The spray nozzle of a marking robot is set to height on a round stem. This part guides the stem and holds it by hand force.

Datum: the underside of a steel plate, on the stem's axis. Heights run down from it.

1. The plate has a 9 mm hole for the stem, and 4.5 mm holes 8 mm to its left and right for M4 screws.
2. The stem is 7.96 mm across, with a flat facing forward. It travels 73 mm. At its lowest, its top end is 62 mm down.
3. An M4 thumb screw presses on the flat from the front, 70 mm down.
4. At the highest setting, the nozzle's block rises to 77 mm down. A valve with a flat face 8 mm behind the axis rises to 72 mm.
5. A stone may push the nozzle rearward with 100 N, up to 199 mm down.
6. Paint mist; 150 a year.

The stem needs a hold even at its lowest, so the clamp reaches far down: a block 75 mm long still grips 13 mm of it and stays 2 mm above the nozzle's block.

The valve rises past the clamp's lower end, 8 mm behind the axis, so the rear has to be slim. In a block 16 mm deep I set the bore 1 mm rearward of the middle. That leaves a 3 mm wall and 1 mm of air behind, and 5 mm in front for the thumb screw's thread.

The block is 24 mm wide, with two M4 threads in its top, 10 mm deep. A stone's blow makes 100 × 199 = 20 N m there. About the rear edge, 7 mm from the screws, that pulls each with 1.4 kN, or 162 MPa, which stainless M4 screws bear.

It is milled from aluminium flat bar, and the 8 mm bore is reamed through from the end.

The part in OpenSCAD (millimetres):

```openscad
// Stem clamp. The origin is in the middle of its lower end, 75 below the plate and 1 ahead of the stem's axis; x points forward and z up.
// PLATE_Z, CLAMP_Z and THUMB_Z are heights above the ground.

$fn = 96;
eps = 0.01;

PLATE_Z = 233;
STEM_D = 8;
CLAMP = [16, 24];
CLAMP_Z = 158;
CLAMP_BOLT = 8;
THUMB_Z = 163;
CLAMP_AHEAD = 1;  // the clamp's middle lies ahead of the stem, so that the valve passes behind it at the top of its travel
PITCH = 0.7;  // M4
SIDES = [1, -1];

CLAMP_THREAD = 10;

high = PLATE_Z - CLAMP_Z;

// A blind tapped hole, down from z = 0, drilled three pitches deeper than its thread.
module tapped(d, depth) {
    core = (d - PITCH) / 2;
    end = -depth - 3 * PITCH;
    rotate_extrude()
        polygon([
            [0, eps], [d / 2, eps], [d / 2, -depth],
            [core, -depth], [core, end], [0, end - core * 0.6]
        ]);
}

difference() {
    translate([-CLAMP[0] / 2, -CLAMP[1] / 2, 0])
        cube([CLAMP[0], CLAMP[1], high]);

    translate([-CLAMP_AHEAD, 0, -eps])
        cylinder(d = STEM_D, h = high + 2 * eps);

    translate([0, 0, THUMB_Z - CLAMP_Z])
        rotate([0, 90, 0])
            cylinder(d = 4, h = CLAMP[0]);

    for (s = SIDES)
        translate([-CLAMP_AHEAD, s * CLAMP_BOLT, high])
            tapped(4, CLAMP_THREAD);
}
```
